A robot's wheel drive has two planetary stages with three planets each, and all of them should be alike. 60 are needed a year.

- Sun: 12 teeth, module 1, 20 degree pressure angle, profile shift +0.3. Ring: 72 teeth, its profile moved 0.3 mm toward the axis.
- Planet axis: 21 mm from the sun's.
- Each planet runs on a needle bush, 12 mm outside and 12 mm long, on an 8 mm pin.
- Free width between the pin's head and the carrier: 12.3 mm.
- Worst load: 100 N m at the wheel puts 14.3 N m on the second sun, or 794 N on each planet's mesh, for seconds. Half of that is continuous.
- Both flanks work, as the robot also reverses.
- Greased for life in a sealed case.

Ring and sun leave (72 - 12) / 2 = 30 teeth. The centre distance of 21 mm is the standard one, so the planet takes a shift of -0.3 against the sun's +0.3. Its tip diameter is then 31.4 mm.

It is 12 mm wide, which supports the whole bush and leaves 0.3 mm of end play. At peak load a tooth sees about 794 / (12 × 1 × 0.33) = 200 MPa at its root, on alternate sides. Case-hardened 16MnCr5 carries this and resists wear. The case is only 0.3 mm deep, since the tooth is 1.3 mm thick at the pitch circle and must keep a tough core.

External teeth on a short blank are hobbed, and thinned by 0.05 mm for backlash. The bore is ground after hardening, so the bush is held by its press fit. Its size is 12 N6, 11.980 to 11.991 mm, the seat that this bush takes in steel, and it is drawn at 11.985 mm. A bore of 11.97 mm would take at least 0.01 mm more off the needles' running clearance. About 7.5 mm of steel remains between bore and tooth roots. Chamfers of 0.4 mm lead the bush in.

CAD program (CadQuery, mm):

```python
"""Planet."""

from math import acos, cos, pi, radians, sin, tan
import cadquery as cq

MODULE = 1
PLANET_Z = 30
SHIFT = 0.3
BACKLASH = 0.05
PLANET_W = 12
NEEDLE_D = 12
NEEDLE_SEAT = NEEDLE_D - 0.015  # press fit, ground to N6: 11.980 to 11.991


def tooth_points(teeth, shift, root, tip, backlash):
    """For each involute tooth, its two flanks from root to tip and back: root, foot, middle and tip of each."""
    base = MODULE * teeth / 2 * cos(radians(20))
    roll = lambda r: tan(acos(min(base / r, 1))) - acos(min(base / r, 1))
    half = lambda r: (pi / 2 + 2 * shift * tan(radians(20)) - backlash / MODULE) / teeth + roll(MODULE * teeth / 2) - roll(r)
    radii = [root, base, base + 0.4 * (tip - base), tip]
    at = lambda r, a: (r * cos(a), r * sin(a))
    return [([at(r, a - half(r)) for r in radii], [at(r, a + half(r)) for r in radii[::-1]]) for a in (2 * pi * k / teeth for k in range(teeth))]


def gear(*sizes):
    flanks = tooth_points(*sizes)
    outline = cq.Workplane("XY").moveTo(*flanks[-1][1][-1])
    for up, down in flanks:
        outline = outline.lineTo(*up[0]).lineTo(*up[1]).threePointArc(up[2], up[3])
        outline = outline.lineTo(*down[0]).threePointArc(down[1], down[2]).lineTo(*down[3])
    return outline.close()


def tooth_radii(teeth, shift):
    return MODULE * (teeth / 2 + shift - 1.25), MODULE * (teeth / 2 + shift + 1)


planet = (
    gear(PLANET_Z, -SHIFT, *tooth_radii(PLANET_Z, -SHIFT), BACKLASH)
    .extrude(PLANET_W)
    .cut(cq.Workplane("XY").circle(NEEDLE_SEAT / 2).extrude(PLANET_W))
)

# the two rims of the needle seat
planet = (
    planet.edges("%CIRCLE")
    .edges(cq.selectors.BoxSelector((-7, -7, -1), (7, 7, PLANET_W + 1), boundingbox=True))
    .chamfer(0.4)
)

result = planet
```
